Behind a cabinet door, two large springs hang under a steel deck. Design a removable guard that stops a straying hand but lets staff see the springs and read whether they are charged.

Datum: the left of two M6 threads in the deck's front face; the other is 270 mm to its right. Flanged sleeves, 8 mm outside and 4 mm long under the flange, go under the screws. The deck's face is 25 mm high, the threads at mid-height.

Another guard ends 14.5 mm above the datum and reaches 295 mm to the right. From 297 mm on, a third one comes down to 12.5 mm below the datum. Otherwise you have from −70 to 440 mm across, and down to −385 mm.

Pointers on the springs end 125 and 326 mm to the right, and pass 4 mm behind the plane of the deck's face. Charged, both stand at −234.5 mm. Spent, the right one stands at −313.5 mm; the left one drops to −334.5 mm, swings back and rests at about −307 mm. The temperature runs from −30 to +70 °C. 400 a year.

Staff must see through it and it mustn't splinter, so the guard is clear polycarbonate, 4 mm thick, cut flat from sheet.

It is 472 mm wide and reaches 352.5 mm below the screws, past the lowest pointer position. Its top edge is stepped to follow the two neighbouring guards with a 2 mm gap, so each can be taken off alone. Corners are rounded 5 mm.

Polycarbonate grows far more than steel. The two holes are therefore 9 mm round the 8 mm sleeves, which also keep the screws from crushing the sheet.

Four slots, 30 × 5 mm, are cut through as reading marks. Each begins at a pointer's tip, two at the charged height, one at the right pointer's spent height and one at the left pointer's lowest point. They can't wear off like print. But the left pointer comes to rest 27 mm above its lower slot. Before the guard is made, that slot must move up from −334.5 to −307 mm.

Two screws make it quick to remove, but it hangs free below. 10 N at the lower edge would bend it about 23 mm, and the pointers pass only 4 mm behind it. As drawn, a straying hand can press it onto these moving parts with 2 to 3 N. Before it is made, the sheet must be 10 mm thick; 10 N would then bend it 1.5 mm if its whole top edge were held fast. Two flanged sleeves don't do that: sheet is sold to ±5 %, and 0.5 mm of play under the flanges lets the lower edge swing in by about 9 mm. So a steel bar, 310 × 25 × 15 mm, must also clamp the sheet to the deck's face from −20 to 290 mm, with plain sleeves 9 mm long in the holes and M6 × 35 screws tightened to 3 N m. Held so, the sheet is stressed by its growth to only about 6 MPa. 10 N then bends it 3 mm at most, so it stops a hand that strays, but one that pushes with about 13 N can still bring it to the pointers.

CAD program (build123d, mm):

```python
"""Spring screen. It keeps hands from the springs, and has the ticks for their pointers. It is lifted over the arm that holds the door open, and out.
The brief's datum lies at x = -240, y = 1137.5; y points up, and the face on z = 0 lies on the deck."""

from math import acos, asin, atan2, cos, degrees, dist, radians, sin, tan
from build123d import *

def polar(radius, angle, about=(0, 0)):
    return about[0] + radius * cos(radians(angle)), about[1] + radius * sin(radians(angle))


def heading(start, end):
    return degrees(atan2(end[1] - start[1], end[0] - start[0]))


PLATE_T = 15
LEG_L = 1560
BEAM_H = 260
BEAM_Z = LEG_L + 2 * PLATE_T
BEAM_TOP = BEAM_Z + BEAM_H
STROKE = 120
SHAFT_X, SHAFT_DROP = -90, 124
INNER_R = 100
DRIVE_ARM_LEAD = 15
POLE_HALF = degrees(asin(STROKE / 2 / INNER_R))
POLE_SHAFT = (SHAFT_X, BEAM_TOP - SHAFT_DROP)
DRIVE_PIN = polar(INNER_R, POLE_HALF + DRIVE_ARM_LEAD, POLE_SHAFT)
FRAME_T = 25
FRAME_X = (-290, 190)
DECK_TOP = 1150
DECK_Z = DECK_TOP - FRAME_T
MAIN, CAMSHAFT = (-50, 1420), (-155, 1290)
OUTPUT_R = 160
SPRING_ARM_R = 100
MAIN_CLOSED = 23.5
OUTPUT_PIN, OPENING_PIN = polar(OUTPUT_R, MAIN_CLOSED, MAIN), polar(SPRING_ARM_R, MAIN_CLOSED, MAIN)
DRIVE_L = dist(OUTPUT_PIN, DRIVE_PIN)
DRIVE_PIN_OPEN = polar(INNER_R, DRIVE_ARM_LEAD - POLE_HALF, POLE_SHAFT)
REACH_OPEN = dist(MAIN, DRIVE_PIN_OPEN)
MAIN_OPEN = heading(MAIN, DRIVE_PIN_OPEN) - degrees(acos((REACH_OPEN**2 + OUTPUT_R**2 - DRIVE_L**2) / (2 * REACH_OPEN * OUTPUT_R)))
CRANK_R = 50
SPRING_X = (CAMSHAFT[0], 46)
SPRING_L = 236
SPRING_SEAT = 4
SPRING_PLATE_T = 20
SPRING_Z = DECK_Z + SPRING_SEAT - SPRING_L
SPRING_PLATE_Z = SPRING_Z + SPRING_SEAT - SPRING_PLATE_T
GUARD_GAP = 2
SCREEN_X = (-282, FRAME_X[1])
SCREEN_Z = (785, 1560)
SCREEN_T = 4
SCREEN_SEAM_X = 55
SCREEN_POSTS = [(-230, 1200), (0, 1175), (-70, 1495), (175, 1500), (175, 1310)]
SCREEN_FEET = [(x, DECK_Z + FRAME_T / 2) for x in (120, 30, -240)]
SCREEN_SCREWS = SCREEN_POSTS + SCREEN_FEET  # three for the mechanism's pane, three for the motor's, two for the springs'
POINTER_W = 40
POINTER_H = 26
TICK = (30, 5)
SPRING_TRAVEL = (2 * CRANK_R, round(OPENING_PIN[1] - polar(SPRING_ARM_R, MAIN_OPEN, MAIN)[1]))
DOWN = (Align.CENTER, Align.CENTER, Align.MAX)


def outline(*corners, plane=Plane.XY):
    """A closed outline; a third number rounds that corner."""
    if sum(a[0] * b[1] - a[1] * b[0] for a, b in zip(corners, corners[1:] + corners[:1])) < 0:
        corners = corners[::-1]
    points, turns = [Vector(*c[:2]) for c in corners], []
    for corner, before, here, after in zip(corners, points[-1:] + points, points, points[1:] + points[:1]):
        if len(corner) == 2:
            turns.append([here])
            continue
        back, on = (before - here).normalized(), (after - here).normalized()
        half, radius = acos(back.dot(on)) / 2, corner[2]
        turns.append([here + back * radius / tan(half), here + (back + on).normalized() * (radius / sin(half) - radius), here + on * radius / tan(half)])
    edges = []
    for turn, following in zip(turns, turns[1:] + turns[:1]):
        if len(turn) == 3:
            edges.append(Edge.make_three_point_arc(*turn))
        if (turn[-1] - following[0]).length > 1e-6:
            edges.append(Edge.make_line(turn[-1], following[0]))
    return plane * Face(Wire(edges))


def level(points, z):
    return [(x, y, z) for x, y in points]


def drill(diameter, depth, *places):
    with Locations(*places):
        Cylinder(diameter / 2, depth, align=DOWN, mode=Mode.SUBTRACT)


def screen_pane(screws, *corners):
    """Its holes lie round steel sleeves, with room to grow in the heat."""
    extrude(outline(*[(*corner, 5) for corner in corners]), SCREEN_T)
    drill(9, SCREEN_T, *level(screws, SCREEN_T))


(left, right), bottom, step = SCREEN_X, SCREEN_Z[0], DECK_Z - GUARD_GAP
with BuildPart() as part:
    screen_pane(SCREEN_SCREWS[6:], (left, bottom), (right, bottom), (right, step), (SCREEN_SEAM_X, step), (SCREEN_SEAM_X, DECK_TOP), (left, DECK_TOP))
    with BuildSketch():
        with Locations(*[(x + POINTER_W + TICK[0] / 2, SPRING_PLATE_Z + POINTER_H - drop) for x, travel in zip(SPRING_X, SPRING_TRAVEL) for drop in (0, travel)]):
            SlotOverall(*TICK)
    extrude(amount=SCREEN_T, mode=Mode.SUBTRACT)

result = part.part
```
